- The knob that a user turns and reads on a vacuum feedthrough. Datum: its rear end.
- Rear cap: Ø34, with a Ø24.46 spigot entering 2 mm, and three M2 screws on a 28.2 circle that reach 3.4 mm in.
- Magnet ring and spacer: Ø24.46, filling up to 24.
- Ball bearing: 24 outside, from 24 to 29. The spacer must press on its outer ring.
- Fixed collar in front: Ø34, back face at 33, with an index line. Its Ø19 boss reaches back inside, carrying a washer of Ø21.8 whose front face is at 31.4. The washer keeps the knob from coming off.
- Peak torque 0.57 Nm, with at most 40 N at the rim. Angle to be read well inside 10°.
- A lock screw presses 500 N on the front face at 14.3 radius.
- Baked at 250 °C; 300 a year.

Ø34 matches cap and collar, and the peak torque then takes 0.57 / 0.017 = 34 N at the rim. I turn it from 303 bar. Every bore is cut in one chucking, so the bearing and the magnet ring share an axis.

From the rear come a 24.5 bore, a bearing seat 0.012 under the ring for a light press, a shoulder at 29, and a 1.3 mm lip with a 19.5 bore that catches on the washer. The seat starts at 24.3, so the bearing stands 0.3 proud and the spacer is sure to touch it. That matters in the bake, when the seat grows loose. The length of 32.7 leaves a 0.3 seam at the collar.

The scale has 72 ticks at 5°, 1.5 mm apart, engraved 0.12 deep in one clamping. Ticks at 10° are longer, and zero is longest.

The part in build123d (millimetres):

```python
"""Thimble."""

from math import radians, tan
from build123d import *

EDGE, LEAD, DRILL_POINT = 0.3, 0.2, 140
M2 = 2
M2_CORE = 1.6
HOUSED = 0.012
THIMBLE_D, CAP_H, THIMBLE_H, SEAM = 34, 7, 32.7, 0.1
THIMBLE_TOP = CAP_H + THIMBLE_H
TICKS, TICK_R, TICK_DEPTH, LONG_TICK, SHORT_TICK = 72, 0.2, 0.12, (0, 5), (2, 4.5)
INDEX_ANGLE, ZERO_TICK = 35, (0, 9)  # the zero tick stands 35 degrees round from a screw hole
SCREWS = 3
SCREW_CIRCLE = 28.2
SCREW_TAP = 4.5
SCREW_DRILL = 6
THIMBLE_BEARING, THIMBLE_BEARING_Z = (15, 24, 5), 31  # 6802
THIMBLE_SEAT = THIMBLE_BEARING[1] - HOUSED
THIMBLE_SEAT_Z = THIMBLE_BEARING_Z + EDGE  # the outer ring stands proud of its seat, so that the spacer bears on it
LIP_D, LIP_Z, BRAKE_ROOM_D = 19.5, THIMBLE_TOP - 1.3, 22.4
BRAKE_ROOM_Z = THIMBLE_BEARING_Z + THIMBLE_BEARING[2]
THIMBLE_BORE = 24.5
UP = (Align.CENTER, Align.CENTER, Align.MIN)


def point_length(d, angle=DRILL_POINT):
    return d / 2 / tan(radians(angle / 2))


def outline(*corners):
    """Half section through (diameter, z) corners, to revolve about Z."""
    with BuildSketch(Plane.XZ) as half:
        with BuildLine():
            Polyline([(d / 2, z) for d, z in corners], close=True)
        make_face()
    return half.sketch


def stepped(start, *steps, point=0):
    """Half section of (diameter, to z) steps; point is the cone that a drill leaves."""
    corners = [(0, start)]
    for d, z in steps:
        corners += [(d, corners[-1][1]), (d, z)]
    return outline(*corners, (0, corners[-1][1] + point))


def rims(piece, *circles):
    """The round edges at these (diameter, z)."""
    return [e for e in piece.edges().filter_by(GeomType.CIRCLE) for d, z in circles
            if abs(2 * e.radius - d) < 1e-3 and (e.arc_center - Vector(0, 0, z)).length < 1e-3]


def scale_ticks():
    """Angles and span under the front face, for the zero, the long and the short ticks."""
    angles = [INDEX_ANGLE + k * 360 / TICKS for k in range(TICKS)]
    return (angles[:1], ZERO_TICK), (angles[2::2], LONG_TICK), (angles[1::2], SHORT_TICK)


with BuildPart() as screw_hole:
    revolve(stepped(0, (M2, SCREW_TAP), (M2_CORE, SCREW_DRILL), point=point_length(M2_CORE)))
with BuildPart() as thimble:
    Cylinder(THIMBLE_D / 2, THIMBLE_H, align=UP)
    revolve(stepped(0, (THIMBLE_BORE, THIMBLE_SEAT_Z - CAP_H), (THIMBLE_SEAT, BRAKE_ROOM_Z - CAP_H), (BRAKE_ROOM_D, LIP_Z - CAP_H),
                    (LIP_D, THIMBLE_H)), mode=Mode.SUBTRACT)
    chamfer(rims(thimble, (THIMBLE_D, 0), (THIMBLE_D, THIMBLE_H)), SEAM)
    chamfer(rims(thimble, (THIMBLE_BORE, 0), (LIP_D, THIMBLE_H)), LEAD)
    with PolarLocations(SCREW_CIRCLE / 2, SCREWS):
        add(screw_hole.part, mode=Mode.SUBTRACT)
    for angles, (start, end) in scale_ticks():
        with BuildSketch(Plane.XY.offset(THIMBLE_H - end)), Locations([Rot(Z=a) for a in angles]):
            with Locations((THIMBLE_D / 2 - TICK_DEPTH + TICK_R, 0)):
                Circle(TICK_R)
        extrude(amount=end - start, mode=Mode.SUBTRACT)

result = thimble.part
```
